A motor-driven wheel pushes 1.75 mm filament into a long tube, while a sprung lever presses an idler against it. This part sits on the motor's bracket and guides everything. Datum: motor axis and bracket face (z = 0); the filament runs toward +y.

- Motor screws: M3 at (±15.5, ±15.5); the one at (15.5, -15.5) is also the lever's pivot.
- Wheel: 11 mm, z = 6 to 19.5. Filament line: x = 6.4, z = 11.
- Tube fittings at both ends of the line: M6, 6 mm of thread.
- Lever arm: x = -28 to 20.5, y = -20 to -12, from z = 4.2 up. It opens by 5° toward +y and must stop there.
- Spring: 7 mm across, on x = -12.5, z = 11; its fixed end is at y = 7 and pushes with 34 to 48 N.
- Filament thrust: up to 43 N. New filament must find its way in unaided.
- 500 a year.

Wheel, filament and tube must line up within tenths, under 43 N of thrust, so one piece of 6061-T6 holds them all. It is milled as a 42 mm square base, 4 mm thick, with three lugs rising to z = 17.

The outlet lug starts 7.5 mm past the nip, close to the wheel, so little filament stands unsupported. A 5 mm funnel leads into a 2 mm bore and on to the M6 thread. The inlet lug lies beyond the lever, at y = -22 to -35.5, on a tongue of the base. The drill that makes its hole goes on to sink the funnel, which puts the two in line.

The third lug is an L. Its block holds the spring in a pocket 7.5 mm wide and 2 mm deep. Its thin leg ends at y = -8.8, 3.2 mm from the lever, and stops it at 5°.

Three motor holes are countersunk, as the lever lies over one of them; the pivot's stays plain. A 14 mm hole clears the motor's shaft.

The part in OpenSCAD (millimetres):

```openscad
// Feeder body.

$fn = 96;
eps = 0.01;

M3_CLEAR = 3.4;
MOTOR_HOLES = 31;
MOTOR_CORNERS = [for (p = [[1, 1], [-1, 1], [-1, -1], [1, -1]]) p * MOTOR_HOLES / 2];
FILAMENT_D = 1.75;
MELT_BORE = 2;
FITTING_THREAD = 6;
FEEDER_W = 42;
FEEDER_BASE = 4;
FEEDER_H = 17;
FEEDER_BORE = 14;
FEEDER_R = 1.7;
LUG_X = [1.5, 11.2];
OUTLET_Y = [7.5, 21];
INLET_Y = [-35.5, -22];
FUNNEL_D = 5;
SPRING_LUG = [[-21, -8.8], [-17.5, -8.8], [-17.5, 5], [-7, 5], [-7, 11], [-21, 11]];
FEED_WHEEL_D = 11;
FEED_Z = 11;
FEED_X = (FEED_WHEEL_D + FILAMENT_D) / 2;
PIVOT = MOTOR_CORNERS[3];
SPRING_X = -12.5;
SPRING_D = 7;
SPRING_SEAT = 2;
SPRING_POCKET = SPRING_D + 0.5;
OUTLET_THREAD = FITTING_THREAD + 1.5;

// Rotations that turn +z along each way
UP = [0, 0, 0];
DOWN = [180, 0, 0];
BACK = [-90, 0, 0];
FRONT = [90, 0, 0];

module hole(at, way, d, depth, lead_in = 0) {
    translate(at) rotate(way) translate([0, 0, -eps]) {
        cylinder(d = d, h = depth + eps);
        if (lead_in > 0)
            cylinder(r1 = d / 2 + lead_in + eps, r2 = d / 2, h = lead_in + eps);
    }
}

// The cone that a twist drill of 118 degrees leaves.
module drill_point(at, way, d) {
    translate(at) rotate(way) translate([0, 0, -eps])
        cylinder(r1 = d / 2 + eps * tan(59), r2 = 0, h = d / 2 / tan(59) + eps);
}

module feeder_outline() {
    side = FEEDER_W / 2;
    offset(r = -4) offset(delta = 4) union() {
        offset(r = 3) square(FEEDER_W - 6, center = true);
        translate([LUG_X[0], INLET_Y[0]])
            square([LUG_X[1] - LUG_X[0], -side - INLET_Y[0] + 1]);
    }
}

module lug(y) {
    translate([LUG_X[0], y[0], 0])
        cube([LUG_X[1] - LUG_X[0], y[1] - y[0], FEEDER_H]);
}

module spring_lug() {
    offset(r = -FEEDER_R) offset(delta = FEEDER_R) polygon(SPRING_LUG);
}

difference() {
    union() {
        linear_extrude(FEEDER_BASE) feeder_outline();
        for (y = [OUTLET_Y, INLET_Y]) lug(y);
        linear_extrude(FEEDER_H) spring_lug();
    }
    hole([0, 0, 0], UP, FEEDER_BORE, FEEDER_BASE + eps);
    for (p = MOTOR_CORNERS)
        hole([p[0], p[1], FEEDER_BASE], DOWN, M3_CLEAR, FEEDER_BASE + eps,
             p == PIVOT ? 0 : M3_CLEAR / 2);
    hole([FEED_X, INLET_Y[0], FEED_Z], BACK, 6, INLET_Y[1] - INLET_Y[0] + eps);
    hole([FEED_X, OUTLET_Y[0], FEED_Z], BACK, MELT_BORE, FEEDER_W / 2);
    drill_point([FEED_X, OUTLET_Y[0], FEED_Z], BACK, FUNNEL_D);
    hole([FEED_X, FEEDER_W / 2, FEED_Z], FRONT, 6, OUTLET_THREAD + 2);
    hole([SPRING_X, SPRING_LUG[2][1] - 4, FEED_Z], BACK, SPRING_POCKET, SPRING_SEAT + 4);
}
```
